In a robot's aluminium wrist, a short shaft carries a spur gear at one end and a mitre gear at the other. This part holds the shaft's two bearings, so that shaft and bearings can be assembled on a bench. Depths are from the floor of the gear pocket.

- Housing: recess 67 mm across and 8 mm deep, then a 40 mm bore; two M4 threads in the recess floor on a 53 mm circle.
- Bearings 12 × 28 × 8 mm, at depths 0 to 8 and 34 to 42 mm.
- Spacer between the inner rings, 16 mm outside.
- The spur gear, 68 mm across, turns 3 mm above the pocket floor.
- 13 N m at peak, up to 5,150 rpm, in oil.
- 300 a year.

Two bearings in line want both seats in one piece, so I turn the sleeve from C45 bar and blacken it. Its 39.96 mm body slides into the 40 mm bore and leaves a wall of 6 mm round the bearings.

Each end has a seat 8 mm deep and 27.99 mm wide, a light press on the outer ring. Between them a rib 26 mm long, bored 24 mm, stops both rings at the right distance and clears the 16 mm spacer.

The 66 mm flange fills the 8 mm recess and lies flush with the pocket floor. The gear sweeps over the screws with only 3 mm to spare, so their heads sink 4 mm into the flange. They must be tightened before the gear goes on.

The part in CadQuery (millimetres):

```python
"""Bearing sleeve.

Z runs along the shaft from the point where the axes of the mitre gears cross. The floor of the gear pocket is at Z = 75, and depths run down from there.
"""

import cadquery as cq

CLEAR = {4: 4.5}
SINK = {4: 8}
SLIP = 0.04
SEAT = 0.01
MITRE_HUB = (24, 32)  # diameter, mounting distance
SHIM = 1
B6001 = (12, 28, 8)  # bore, outside, width
CROSS_BORE = 40
GEAR_Y = -75
SLEEVE_BOLTS = (2, 53, 4)  # count, pitch circle diameter, thread
SLEEVE_FLANGE = (66, 8)
CROSS_START = MITRE_HUB[1] + SHIM
CARTRIDGE_D = B6001[1] - SEAT
CARTRIDGE_BORE = 24
EDGE = 0.5

top = -GEAR_Y
flange_start = top - SLEEVE_FLANGE[1]
count, pcd, m = SLEEVE_BOLTS

flange = (
    cq.Workplane("XY", origin=(0, 0, flange_start))
    .circle(SLEEVE_FLANGE[0] / 2)
    .extrude(SLEEVE_FLANGE[1])
    .edges("%CIRCLE")
    .chamfer(EDGE)
)

sleeve = (
    cq.Workplane("XY", origin=(0, 0, CROSS_START))
    .circle((CROSS_BORE - SLIP) / 2)
    .extrude(flange_start - CROSS_START)
    .faces("<Z")
    .edges()
    .chamfer(EDGE)
    .union(flange)
)

# bore with a bearing seat at each end
sleeve = (
    sleeve.faces(">Z")
    .workplane()
    .cboreHole(CARTRIDGE_BORE, CARTRIDGE_D, B6001[2])
    .faces("<Z")
    .workplane()
    .circle(CARTRIDGE_D / 2)
    .cutBlind(-B6001[2])
    .faces("<Z or >Z")
    .edges(cq.selectors.RadiusNthSelector(0))
    .chamfer(EDGE)
)

result = (
    sleeve.faces(">Z")
    .workplane()
    .polarArray(pcd / 2, 90, 360, count)
    .cboreHole(CLEAR[m], SINK[m], 4)
)
```
